Datum: centre line and steering axis of an articulated vehicle; sizes are outward, then forward.

- Job: carry an oil-mist lubricator beside the front frame, one on each side.
- Support: the upright rear face of a step box at 420 forward, from 480 to 985 outward. The box is bent from 6 mm S235 sheet, and its outer corner begins to round at 969. The platform is welded to the lower edge of this face and is otherwise free.
- Lubricator: 33 kg full, body 256 mm across at its widest, centred at 850, 210. Two M10 bolts at 850, 70 and 850, 350.
- At full steering lock the rear body's front face reaches a line that starts at 968, −185 and runs outward and forward at 40°. Stay ahead of it.
- Someone may step on the free end: 1 kN.
- Wet, with stones falling. 120 a year.

The platform hangs from one edge, so that edge should be long. I use a flat 10 mm S235 plate, welded to the step box over 469 mm, from 500 outward to 969, where the box's corner begins to round.

A person on the tip, 600 mm out, bends the root with 600 Nm, and the lubricator adds 70 Nm. On a 469 × 10 section that is 86 N/mm², so the plate itself holds. The box's 6 mm wall alone would not: the same moment would bend it with 238 N/mm², above its yield of 235. So two upright 10 mm gussets on top lead the moment up the wall, near the box's two sides. They stand at 560 and 960 outward. Each runs 120 mm along the plate, which keeps it 10 mm clear of the lubricator, and 350 mm up the wall, which is 485 high. The inner one takes 200 Nm and pulls at its top with 6 × 200,000 / 350² = 9.8 N per mm of height, 80 mm from the frame: that bends the wall with 131 N/mm². The outer one takes 470 Nm and pulls with 23 N/mm, but only 25 mm from the box's side: 96 N/mm². At 200 mm high the inner one would still bend the wall with 400 N/mm². A corner cut off each gusset lets the plate's weld pass. The moment falls toward the tip, and the plate narrows there to 100 mm.

The tip ends 180 mm behind the steering axis. At full lock that keeps it about 75 mm from the rear body. Three of the free corners are rounded at 30 mm for legs and hoses.

The two M10 holes are tapped, as 10 mm of plate holds the thread and the underside stays free of nuts. The plate itself is flat and has no handed feature, so the same plate turned over serves the other side. The gussets are welded on last, to whichever face is then on top; the model shows the right-hand platform.

CAD program (CadQuery, mm):

```python
"""Side platform, right-hand; the left one has its gussets on the plate's other face."""

import cadquery as cq

WEB = 10
PLATE = 30
RAIL_X = 450
RAIL_OUT = RAIL_X + PLATE
SKIRT_X = 985
SKIRT_Y = (420, 1190)
LUBRICATOR_AT, LUBRICATOR_FEET = (850, 210), [(0, -140), (0, 140)]
GUSSETS_X, GUSSET = (560, 960), (120, 350)  # along the plate, and up the step box's wall

part = (
    cq.Workplane("XY")
    .polyline([
        (RAIL_OUT + 20, SKIRT_Y[0]), (RAIL_OUT + 20, 350), (790, -180),
        (890, -180), (SKIRT_X, 150), (SKIRT_X, SKIRT_Y[0]),
    ])
    .close()
    .extrude(WEB / 2, both=True)
    .edges("|Z")
    .filter(lambda e: e.Center().y < 200)
    .fillet(30)
    .faces(">Z")
    .workplane(origin=(*LUBRICATOR_AT, 0))
    .pushPoints(LUBRICATOR_FEET)
    .hole(10)
)

wall, top, (length, height) = SKIRT_Y[0], WEB / 2, GUSSET
for x in GUSSETS_X:  # welded on last; the cut corner passes the plate's weld
    gusset = (
        cq.Workplane("YZ")
        .workplane(offset=x)
        .polyline([
            (wall, top + WEB), (wall, top + height), (wall - WEB, top + height),
            (wall - length, top + WEB), (wall - length, top), (wall - WEB, top),
        ])
        .close()
        .extrude(WEB / 2, both=True)
    )
    part = part.union(gusset)

result = part
```
